A gear motor stands upright through the top cover of a laboratory instrument. It needs a cap, which also guides the sample lines past it. Volume is 200 a year.

Datum: the motor's axis at the cover's top face, with y to the rear.

- Motor: 52 mm diameter up to z 26, 60 mm from there to z 60, then a 36 mm encoder to z 68. Belt tensioning moves it up to 3 mm along y.
- Its two leads, 4 and 3 mm, leave at the top and go down behind it. The cover has a 70 mm hole with an 18 mm wide notch reaching y 41.
- Two 2.9 mm tapping screws come up through the cover at radius 39, at 65° and 245° from the x axis. They reach 10 mm above it.
- Seven 3 mm lines come down from above and leave to the rear. Seven more enter from the rear and go down through a 44 × 8 mm slot centred at y 48.5.
- Keep within 70 mm of the axis and 100 mm of height.
- Splashes; visible surface.

A closed cap with a line duct and an internal lead groove would need a costly mould with cores. At 200 a year it is printed in PA12 powder, which needs no draft, and painted.

The body steps from 86 mm to 78 mm diameter at z 38 and ends at z 77, with 2.5 mm walls. Inside, the narrow part is 73 mm wide: 6.5 mm round the motor, still 3.5 mm when the belt has moved it. Above the encoder 6.5 mm is free.

The foot is a thick ring, 12 mm high with a 70 mm bore, because the two screws need material there; each has a 2.3 mm pilot hole. A groove 18 mm wide runs down through the ring's rear to radius 41, so the leads pass the foot wherever the motor stands.

Behind the body is a duct, 55 × 11 mm inside and open at the top. A mouth 50 mm wide and 40 mm high opens to the rear, for one set of lines to leave and the other to enter.

With nothing across the duct, splashes that fall into it would go straight down through the cover's slot into the instrument. So a shelf closes it between the two sets of lines, 2.5 mm thick and joined to the walls all round, whose top falls from z 24 at x −27.5 to z 19 at x 27.5. A rim across the mouth, from z 16.5 to z 27 and so at least 3 mm above the shelf, keeps this water off the lower lines, which would lead it into the slot. It runs out through an opening in the side wall at the shelf's low end, 8 mm wide and 5 mm high. The rim leaves the upper lines 13 mm of the mouth's height, and the lower ones 16.5 mm.

Left solid, the two corners between body and duct would be up to 14 mm thick, and could sink as they cool, on a visible surface. Above the foot the lead groove is therefore 55 mm wide, which leaves 2.5 mm walls there too. In the foot the corners stay solid, 12 mm high, and any sink there must be filled before painting.

The part in build123d (millimetres):

```python
"""Motor cap."""

import math
from build123d import *

UP = (0, 0, 1)
RIGHT = (1, 0, 0)
BACK = (0, 1, 0)
CAP_D, CAP_STEP, CAP_TOP_D, CAP_H, CAP_WALL, CAP_HOLE = 86, 38, 78, 77, 2.5, 70
CAP_SCREW_R, CAP_SCREW_ANGLES = 39, (65, 245)
LEAD_NOTCH_W, LEAD_NOTCH_R = 18, 41  # cover and cap pass over the motor's leads here, wherever the belt's tension has set the motor
DUCT_W, DUCT_BACK, DUCT_MOUTH, DUCT_Y = 60, 57, 40, 48.5  # the lines' way down behind the cap
SHELF_Z, SHELF_RIM, SHELF_OUTLET = (24, 19), 27, (8, 5)  # keeps splashes out of the cover's slot: its top at the left and the right, its rim's top, and the outlet's width and height


def at(point, way=UP, x=None):
    """A place whose z points along way."""
    return Location(Plane(point, x_dir=x or (BACK if abs(Vector(way).X) > 0.9 else RIGHT), z_dir=way))


def polar(r, angle, about=(0, 0)):
    return about[0] + r * math.cos(math.radians(angle)), about[1] + r * math.sin(math.radians(angle))


def block(x0, x1, y0, y1, z0, z1, mode=Mode.ADD):
    with Locations(((x0 + x1) / 2, (y0 + y1) / 2, (z0 + z1) / 2)):
        Box(abs(x1 - x0), abs(y1 - y0), abs(z1 - z0), mode=mode)


def stub(d, length, points=((0, 0, 0),), way=UP, mode=Mode.ADD):
    """Cylinders that start at the points and run along way."""
    with Locations(*[at(p, way) for p in points]):
        Cylinder(d / 2, length, align=(Align.CENTER, Align.CENTER, Align.MIN), mode=mode)


def drill(d, depth, points=((0, 0, 0),), way=UP):
    stub(d, depth, points, way, Mode.SUBTRACT)


def half(*corners):
    """Half the section of a round piece, from (diameter, z); a third number chamfers that corner."""
    with BuildSketch(Plane.XZ) as sketch:
        Polygon(*[(c[0] / 2, c[1]) for c in corners], align=None)
        for d, z, size in (c for c in corners if len(c) > 2):
            chamfer(sketch.vertices().sort_by_distance((d / 2, z, 0))[0], size)
    return sketch.sketch


def panel(plane, size, points=((0, 0),), r=0.0):
    """Rectangles about the points, with corners of radius r."""
    with BuildSketch(plane) as sketch:
        with Locations(*points):
            if 2 * r == min(size):
                SlotOverall(max(size), min(size), rotation=90 * (size[1] > size[0]))
            elif r:
                RectangleRounded(*size, r)
            else:
                Rectangle(*size)
    return sketch.sketch


def outline(plane, *corners):
    """A polygon."""
    with BuildSketch(plane) as sketch:
        Polygon(*corners, align=None)
    return sketch.sketch


def on(z, points):
    return [(x, y, z) for x, y in points]


def lead_notch(plane, wide=LEAD_NOTCH_W):
    """The way of the motor's leads, backward from the motor's axis."""
    return panel(plane, (wide, LEAD_NOTCH_R), [(0, LEAD_NOTCH_R / 2)], 4)


with BuildPart() as cap:
    revolve(half((0, 0), (CAP_D, 0), (CAP_D, CAP_STEP, 1.5), (CAP_TOP_D, CAP_STEP), (CAP_TOP_D, CAP_H), (0, CAP_H)), Axis.Z)
    fillet(cap.edges().group_by(Axis.Z)[-1], 3)
    extrude(panel(Plane.XY, (DUCT_W, DUCT_BACK - 15), [(0, (DUCT_BACK + 15) / 2)], 4), CAP_H - 3)
    inside = CAP_TOP_D - 2 * CAP_WALL
    revolve(half((0, 0), (CAP_HOLE, 0), (CAP_HOLE, 12), (CAP_D - 2 * CAP_WALL, 12), (CAP_D - 2 * CAP_WALL, CAP_STEP - CAP_WALL), (inside, CAP_STEP - CAP_WALL),
                 (inside, CAP_H - CAP_WALL), (0, CAP_H - CAP_WALL)), Axis.Z, mode=Mode.SUBTRACT)
    block(CAP_WALL - DUCT_W / 2, DUCT_W / 2 - CAP_WALL, CAP_D / 2 + 0.5, DUCT_BACK - CAP_WALL, 0, CAP_H, Mode.SUBTRACT)
    block(5 - DUCT_W / 2, DUCT_W / 2 - 5, DUCT_Y, DUCT_BACK, 0, DUCT_MOUTH, Mode.SUBTRACT)
    (left, right), side, front, rear = SHELF_Z, DUCT_W / 2 - CAP_WALL, CAP_D / 2 + 0.5, DUCT_BACK - CAP_WALL
    shelf = outline(Plane.XZ.offset(-front), (-side, left - CAP_WALL), (side, right - CAP_WALL), (side, right), (-side, left))
    extrude(shelf, rear - front, BACK)  # between the two sets of lines
    block(5 - DUCT_W / 2, DUCT_W / 2 - 5, rear, DUCT_BACK, right - CAP_WALL, SHELF_RIM)  # its rim, across the mouth
    block(side, DUCT_W / 2, DUCT_Y - SHELF_OUTLET[0] / 2, DUCT_Y + SHELF_OUTLET[0] / 2, right, right + SHELF_OUTLET[1], Mode.SUBTRACT)  # the water runs out here
    extrude(lead_notch(Plane.XY), 12, mode=Mode.SUBTRACT)
    extrude(lead_notch(Plane.XY.offset(12), DUCT_W - 2 * CAP_WALL), CAP_H - 3 - CAP_WALL - 12, mode=Mode.SUBTRACT)  # wider above the foot, so that no thick corners sink
    drill(2.3, 12, on(0, [polar(CAP_SCREW_R, a) for a in CAP_SCREW_ANGLES]))

result = cap.part
```
